Each forearm strap on the trainer runs through a wire loop on either side. Your part ties such a loop to the steel plate below the arm and lets it hinge, so that the strap follows thick and thin forearms.

The plate's outer face leans at 50 degrees. Two 4 mm rivets go through it, 19 mm apart and 6.5 below its top edge. The loop's lower bar is 2.5 mm wire, 41.5 long inside, and hangs about 8 mm out and 12 up from the rivets' line. A hand that fights the drive can pull with some 100 N. Skin and sleeves touch it, and it is wiped daily. Four to a machine makes 2,400 a year.

Webbing hinges by itself and has no hard edge against the arm, so I fold a strip of it round the bar and rivet both ends down together. It is 38 mm wide, which leaves the loop 3.5 mm of play sideways, and 1.5 thick.

The fold's inside radius is 1.5 mm against the wire's 1.25, so the bar turns freely. Both layers lie on the plate's outer face and run 7 mm past the rivets, which keeps nearly 5 mm of webbing below each hole.

At the rivets, two layers less two 4.2 mm holes leave 89 mm². 100 N is just over 1 MPa there, so the width is set by the loop and not by strength.

The strip is cut hot, holes included. The heat seals the edges, so they don't fray and need no hem.

CAD program (CadQuery, mm):

```python
"""Strap tab."""

import math
import cadquery as cq

PLATE_T = 3
PLATE_BEND_R = 10
SPINE_HALF = 14.5
WING_ANGLE = 50
WING_L = 18.5
RIVET_HOLE = 4.2
RIVET_PITCH = 19
RIVET_EDGE = 6.5
WEB_W = 38
WEB_T = 1.5
FOLD_R, LAYER = 1.5 * WEB_T, WEB_T + 0.05  # a fold's middle radius; the pitch of layers
LOOP_Y, TAB_FOLD_RISE, TAB_TAIL = 40.5, 7, 7


def sin(angle):
    return math.sin(math.radians(angle))


def cos(angle):
    return math.cos(math.radians(angle))


def along(run, out):
    """(y, z) at that run up the wing from the rivets' line, and out from the wing's outside."""
    return run * cos(WING_ANGLE) + out * sin(WING_ANGLE), run * sin(WING_ANGLE) - out * cos(WING_ANGLE)


def leg(out, y, radius):
    """One face of a leg, from the wing to the upright at y: its tail, and the start and end of its bend."""
    run = (y - radius - (out - radius) * sin(WING_ANGLE)) / cos(WING_ANGLE)
    return along(-TAB_TAIL, out), along(run, out), (y, along(run, out - radius)[1])


RIVET_LINE = SPINE_HALF + (PLATE_BEND_R + PLATE_T) * sin(WING_ANGLE) + (WING_L - RIVET_EDGE) * cos(WING_ANGLE)
TAB_FOLD = (LOOP_Y - RIVET_LINE, RIVET_EDGE * sin(WING_ANGLE) + TAB_FOLD_RISE)

fold_y, fold_z = TAB_FOLD
r_in, r_out = FOLD_R - WEB_T / 2, FOLD_R + WEB_T / 2

# From the rivets' line on the wing's outside, up round the loop, and back
tail_1, start_1, end_1 = leg(0, fold_y - r_out, r_in)
tail_2, start_2, end_2 = leg(WEB_T, fold_y - r_in, r_out)
tail_3, start_3, end_3 = leg(LAYER, fold_y + r_in, r_in)
tail_4, start_4, end_4 = leg(LAYER + WEB_T, fold_y + r_out, r_out)

tab = (
    cq.Workplane("YZ")
    .moveTo(*tail_1)
    .lineTo(*start_1)
    .tangentArcPoint(end_1, relative=False)
    .lineTo(fold_y - r_out, fold_z)
    .threePointArc((fold_y, fold_z + r_out), (fold_y + r_out, fold_z))
    .lineTo(*end_4)
    .tangentArcPoint(start_4, relative=False)
    .lineTo(*tail_4)
    .lineTo(*tail_3)
    .lineTo(*start_3)
    .tangentArcPoint(end_3, relative=False)
    .lineTo(fold_y + r_in, fold_z)
    .threePointArc((fold_y, fold_z + r_in), (fold_y - r_in, fold_z))
    .lineTo(*end_2)
    .tangentArcPoint(start_2, relative=False)
    .lineTo(*tail_2)
    .close()
    .extrude(WEB_W / 2, both=True)
)

rivet_seats = cq.Plane(
    origin=(0, 0, 0), xDir=(1, 0, 0), normal=(0, sin(WING_ANGLE), -cos(WING_ANGLE))
)  # z points out of the wing
rivet_holes = (
    cq.Workplane(rivet_seats)
    .pushPoints([(s * RIVET_PITCH / 2, 0) for s in (1, -1)])
    .circle(RIVET_HOLE / 2)
    .extrude(2.5 * WEB_T, both=True)
)

result = tab.cut(rivet_holes)
```
